- Lower half of the gearbox above a toy's swivelling wheel turret; 100,000 a year.
- Datum: turret axis, x forward, y left; heights from the hull's seat ring (radii 17 to 18.5).
- Hull pads with 2.5 holes: (2.6, 22.5) and (6, -21), height -0.8.
- Turret: 5.0 journal up to height 1.8. Two pads at radii 13.2 to 15.2 carry 1.5 N at height 0. Roof at -2, tyres up to -1.
- Motor: can 20.1, flats 15.1; axis along y at x -13.2, height 12.7, from y 3 to 28.
- Crown gear: 2 mm pin at (-13.18, -9.94), underside at 4.9. Its rim, radius 8.7, underside 8.4, can dip 0.16 under the motor's pinion.
- Middle gear: 2 mm pin at (-3.23, -9.94), underside 2.1.
- Turret-axis gear: radius 7.9, underside 2.1.
- Cover: meets at height 12.7.
- Screws: 2.3 thread-forming; 6 long from below through 1.2 of hull, 8 long from above through 1.5 of cover.
- Battery bay wall: x -26.7.

The turret's journal and pads rub on this piece for its whole life, so it is acetal. One moulding holds motor, pins and journal. So one piece sets the distances between the shafts at their feet.

A 1.5 plate with a radius of 18.5 rests on the hull's ring and gives the pads a flat track. The journal runs in a 5.15 bore, 3.6 long. The pins stand in 2.04 bores, and their bosses carry the gears at heights 4.9 and 2.0. The middle pin's boss ends at -0.4, which is 0.6 above the tyres.

A rib stands 0.08 under the crown gear's rim where the pinion presses, and halves the dip. The walls rise to the motor's axis, where they are 1.3 thick, with two cradle ribs under the can. The two screw bosses are cored by the mould from both ends, for hull and cover.

The part in CadQuery (millimetres):

```python
"""Gearbox base. The turret's axis stands at x = 25, y = 0, and the hull's seat ring at z = 17."""

import math
import cadquery as cq

WALL = 1.5
THIN = 1.2  # wall of small pieces and ribs
RIB_DRAFT = 0.6
PLAY = 0.1
SCREW_LONG, SCREW_SHORT = 8, 6
HEAD_SUNK, TIP_ROOM = 2, 0.6  # depth of a shallow well, and the room under a screw's tip
PILOT_D = 1.75
BOSS_D = 4.6
SHAFT_D = 2.0
FLOOR = 13
FLOOR_SCREW_SEAT = FLOOR + HEAD_SUNK  # of the screws that hold the gearbox to the hull
FLOOR_SEAT_TOP = FLOOR_SCREW_SEAT + THIN
TURRET_X = 25
GUARD_R = 19
TURRET_TOP = 15
WHEEL_D = 16
JOURNAL_D = 5
JOURNAL_LOW = TURRET_TOP + 0.4
MODULE = 0.5
CROWN_PINION = 10
MIDDLE_TEETH = 30
MIDDLE_PINION = 12
SPINDLE_TEETH = 30
CROWN_FACE = (7.7, 8.7)
CROWN_BACKING = 0.08
MIDDLE_ANGLE = 252
SPINDLE_AT = (TURRET_X, 0)
CLOSED_UP = 0.05  # off each centre distance, since the play on the shafts lets the gears part
MIDDLE_REACH = MODULE * (MIDDLE_PINION + SPINDLE_TEETH) / 2 - CLOSED_UP
MIDDLE_AT = (TURRET_X + MIDDLE_REACH * math.cos(math.radians(MIDDLE_ANGLE)), MIDDLE_REACH * math.sin(math.radians(MIDDLE_ANGLE)))
CROWN_AT = (MIDDLE_AT[0] - MODULE * (CROWN_PINION + MIDDLE_TEETH) / 2 + CLOSED_UP, MIDDLE_AT[1])
CASE = [(0, -13.1), (7.3, -20.8), (26, -20.8), (35, -9), (35, 6), (23.6, 14), (23.6, 29.5), (0, 29.5)]
CASE_WALL, CASE_LOW, CASE_PLATE_R = 1.3, 17, GUARD_R - 0.5
CASE_BOSSES = [(27.6, 22.5), (31, -21)]
GEAR_LOW = 19.1
CROWN_LOW = 21.9
CROWN_Z = 25.4
MOTOR_Z, MOTOR_Y = 29.7, 3  # its axis, and its front face
MOTOR_D = 20.1
MOTOR_FLATS = 15.1
MOTOR_L = 25
MOTOR_BOSS = 6.1
MOTOR_RIBS = (10.5, 19.5)
GEAR_PINS = [(CROWN_AT, CROWN_LOW - 0.02, 18.2), (MIDDLE_AT, GEAR_LOW - PLAY, 17.5)]  # place, the boss that the gear rests on, the pin's foot


def lean(height, draft):
    return abs(height) * math.tan(math.radians(draft))


def oblong(x0, x1, y0, y1):
    return [(x0, y0), (x1, y0), (x1, y1), (x0, y1)]


def shrunk(points, by):
    """The counterclockwise outline with every side moved inward."""
    corners = [cq.Vector(*p) for p in points]
    normals = [cq.Vector(0, 0, 1).cross(b - a).normalized() for a, b in zip(corners, corners[1:] + corners[:1])]
    moved = [p + (m + n) * (by / (1 + m.dot(n))) for p, m, n in zip(corners, normals[-1:] + normals, normals)]
    return [(p.x, p.y) for p in moved]


def rib(points, tip, root, draft=RIB_DRAFT):
    """The outline at its tip, widening toward its root."""
    return (
        cq.Workplane("XY", origin=(0, 0, tip))
        .polyline(points).close()
        .workplane(offset=root - tip)
        .polyline(shrunk(points, -lean(root - tip, draft))).close()
        .loft(ruled=True)
    )


def turned(at, profile):
    """An upright body of revolution, from its closed (radius, height) profile."""
    return cq.Workplane("XZ", origin=(*at, 0)).polyline(profile).close().revolve(360, (0, 0, 0), (0, 1, 0))


def post(at, d, tip, root, draft=RIB_DRAFT):
    """A round post of diameter d at its tip."""
    return turned(at, [(0, tip), (d / 2, tip), (d / 2 + lean(root - tip, draft), root), (0, root)])


def bore(at, mouth, end, d, draft=0):
    """A cored hole with a lead-in at its mouth, of diameter d at its end."""
    way, r = math.copysign(1, end - mouth), d / 2 + lean(end - mouth, draft)
    return turned(at, [(0, mouth - way), (r + 0.3, mouth - way), (r + 0.3, mouth), (r, mouth + way * 0.4), (d / 2, end), (0, end)])


def pilot(at, mouth, end, d=PILOT_D):
    """The hole in which a screw forms its thread."""
    return bore(at, mouth, end, d, RIB_DRAFT)


def motor_ribs(root):
    cradle = [rib(oblong(0.6, CASE[6][0] - 0.6, y - 0.6, y + 0.6), MOTOR_Z, root) for y in MOTOR_RIBS]
    return [*cradle, rib(oblong(0.6, CROWN_AT[0] + 4.6, MOTOR_Y - 1.4, MOTOR_Y - 0.15), MOTOR_Z, root)]


def motor_room():
    x, back = CROWN_AT[0], MOTOR_Y + MOTOR_L
    can = (
        cq.Workplane("XZ", origin=(x, MOTOR_Y + 1, MOTOR_Z))
        .circle((MOTOR_D + 0.1) / 2)
        .extrude(-(MOTOR_L - 2))
        .intersect(cq.Workplane("XY", origin=(x, 20, MOTOR_Z)).box(35, 40, MOTOR_FLATS + 0.1))
    )
    boss = cq.Workplane("XZ", origin=(x, 0, MOTOR_Z)).circle((MOTOR_BOSS + 0.1) / 2).extrude(-MOTOR_Y)
    tags = (
        cq.Workplane("XZ", origin=(x, back - 1, MOTOR_Z))
        .polyline([(7.4, -3.3), (7.8, 0), (7.4, 3.3), (-7.4, 3.3), (-7.8, 0), (-7.4, -3.3)]).close()
        .extrude(-4)
    )
    return [can, boss, tags]


floor = CASE_LOW + WALL
base = (
    cq.Workplane("XY", origin=(0, 0, CASE_LOW))
    .polyline(shrunk(CASE, -0.4)).close().extrude(WALL)
    .moveTo(*SPINDLE_AT).circle(CASE_PLATE_R).extrude(WALL)
    .pushPoints(CASE_BOSSES).circle(4.6).extrude(WALL)
    .union(rib(CASE, MOTOR_Z, floor))
    .cut(rib(shrunk(CASE, CASE_WALL + 0.1), floor, MOTOR_Z + 1))
)

for piece in motor_ribs(floor - 0.2):
    base = base.union(piece)
for at in CASE_BOSSES:
    for tip in (MOTOR_Z, FLOOR_SEAT_TOP):
        base = base.union(post(at, BOSS_D, tip, CASE_LOW + 0.5))
base = base.union(post(SPINDLE_AT, 9, GEAR_LOW - 0.1, CASE_LOW + 0.5))
base = base.union(post(SPINDLE_AT, 8.4, JOURNAL_LOW, CASE_LOW + 0.5))
for at, seat, _ in GEAR_PINS:
    base = base.union(post(at, 4.4, seat, CASE_LOW + 0.5))
crown_rib = oblong(CROWN_AT[0] - THIN / 2, CROWN_AT[0] + THIN / 2, CROWN_AT[1] + CROWN_FACE[0] - 1, MOTOR_Y - 1)
base = base.union(rib(crown_rib, CROWN_Z - CROWN_BACKING, floor - 0.2))
base = base.union(post(MIDDLE_AT, 4.4, WHEEL_D + 0.6, CASE_LOW + 0.5))  # floors the middle pin, clear of the tyres

for room in motor_room():
    base = base.cut(room)
for at, seat, foot in GEAR_PINS:
    base = base.cut(bore(at, seat, foot, SHAFT_D + 0.04))
base = base.cut(bore(SPINDLE_AT, JOURNAL_LOW, GEAR_LOW, JOURNAL_D + 0.15))
for at in CASE_BOSSES:
    base = base.cut(pilot(at, FLOOR_SEAT_TOP, FLOOR_SCREW_SEAT + SCREW_SHORT + TIP_ROOM))
    base = base.cut(pilot(at, MOTOR_Z, MOTOR_Z + WALL - SCREW_LONG - TIP_ROOM))

result = base
```
